Each arm of a drone plugs by hand into one of these, 1,200 a year. Distances run inward from the mouth. The arm's spigot is 43.54 mm in diameter and enters 50 mm; on its underside, when home, it has a 3 mm key at 13 mm and a sprung 7 mm button at 21.5 mm that must lock it. An O-ring on the spigot seals in the bore at 45 mm. A collar of 45.05 mm bore squeezes the first 12 mm and is located by a 3 mm pin on top at 6 mm. A contact carrier is bonded in at 52 to 58 mm. An antenna lead with its plug, 8 mm across flats, passes out of the top at 64 mm. The inner end is bonded into a rib from 221 to 261 mm, in a bore that narrows inward from 46 to 45.1 mm, with a 3 mm wide key below. The rotor lifts with 70 N, 388 mm outside the mouth. Damp air reaches it.

The worst bending is where the tube enters the rib: 70 N × (388 + 221) mm = 43 N m. A 45 × 0.8 mm tube has a section modulus of 1,206 mm³, so that is 35 MPa; 6061-T6 bears even three times that at a hole's edge. I saw it to 261 mm from tube and turn the first 58 mm to a 43.6 mm bore, which leaves 0.7 mm of wall and 0.06 mm of play on the spigot.

To take up that play, the mouth has to close. A slit 3.3 mm wide runs in from it along the underside. Closing 0.06 mm on diameter uses π × 0.06 = 0.19 mm of the slit, and the 3 mm key leaves 0.3 mm.

The slit does two more jobs. Its mouth flares to 7.3 mm to guide the key, and it ends in a 7.4 mm round hole at 21.5 mm that catches the button. A 3.1 mm notch at the far end fits the rib's key. On top are a 3.1 mm pin hole and a 10 mm hole for the antenna lead.

The O-ring passes the slit, the button's hole and the pin hole each time an arm goes in. It bulges up to 0.3 mm into them, and sharp edges in the bore would nick it, so these are rounded by 0.2 mm after milling. The slit's corners, at its flare and at the button's hole, and the inner end of the mouth's lead-in are rounded by 0.5 mm, so that no point is left to catch the ring.

The model, in build123d:

```python
"""Socket. The mouth is at z = 0, inward is -z, and +y is up."""

from build123d import *

LEAD_IN = 0.4
STUB_GAP = 4
STUB_END = 360
BOSS_X = 328
RIB_X = 150
RIB_L = 42
RIB_LIP = 2
RIB_FROM = RIB_X - RIB_L / 2
COLLAR_L = 28
CLAMP_L = 12
JOINT_X = STUB_END + STUB_GAP + COLLAR_L
SOCKET_D, SOCKET_WALL, SOCKET_BORE, SOCKET_DEPTH = 45, 0.8, 43.6, 58
SOCKET_L = JOINT_X - RIB_FROM - RIB_LIP
SLIT_W, SLIT_FLARE = 3.3, 2  # closes 0.3 without pinching the key
COAX_HOLE = 10  # passes the lead's SMA plug
PIN_FREE = 3.1
NOTCH_L = 5
LOCK_AT = 21.5
LOCK_HOLE = 7.4
SEAL_EDGE_R, SEAL_CORNER_R = 0.2, 0.5  # keep the cuts from nicking the O-ring that passes them
CUT = Mode.SUBTRACT


def turned(*profile):
    """A body of revolution about z through (radius, z) corners."""
    with BuildPart() as body:
        with BuildSketch(Plane.XZ):
            with BuildLine():
                Polyline(*profile, close=True)
            make_face()
        revolve()
    return body.part


def passed_by_seal(edge):
    """Whether an edge of a cut lies in the bore or its lead-in."""
    return abs((edge @ 0.5).X) < LOCK_HOLE and all(-0.01 < Vector(v.X, v.Y).length - bore < LEAD_IN + 0.01 for v in edge.vertices())


outer, raw, bore = SOCKET_D / 2, SOCKET_D / 2 - SOCKET_WALL, SOCKET_BORE / 2
mouth = SLIT_W / 2 + SLIT_FLARE
with BuildPart() as socket:
    add(turned((raw, -SOCKET_L), (outer, -SOCKET_L), (outer, 0), (bore + LEAD_IN, 0), (bore, -1), (bore, -SOCKET_DEPTH), (raw, -SOCKET_DEPTH - 0.5)))
    fillet(socket.edges().filter_by_position(Axis.Z, -1.1, -0.9), SEAL_CORNER_R)  # the lead-in's inner end
    with BuildSketch(Plane.XZ) as slit:
        Rectangle(SLIT_W, 2 * LOCK_AT)
        Polygon((mouth, 0), (-mouth, 0), (0, -mouth), align=None)
        with Locations((0, -LOCK_AT)):
            Circle(LOCK_HOLE / 2)
        fillet(slit.vertices().filter_by(lambda v: abs(v.X) < SLIT_W / 2 + 0.01 and -LOCK_AT < v.Y < -1), SEAL_CORNER_R)
        with Locations((0, -SOCKET_L)):
            SlotOverall(2 * NOTCH_L, PIN_FREE, rotation=90)
    extrude(amount=SOCKET_D, mode=CUT)
    with BuildSketch(Plane.XZ):
        for z, d in ((BOSS_X - JOINT_X, COAX_HOLE), (-CLAMP_L / 2, PIN_FREE)):
            with Locations((0, z)):
                Circle(d / 2)
    extrude(amount=-SOCKET_D, mode=CUT)
    fillet(socket.edges().filter_by(GeomType.CIRCLE, reverse=True).filter_by(passed_by_seal), SEAL_EDGE_R)

result = socket.part
```
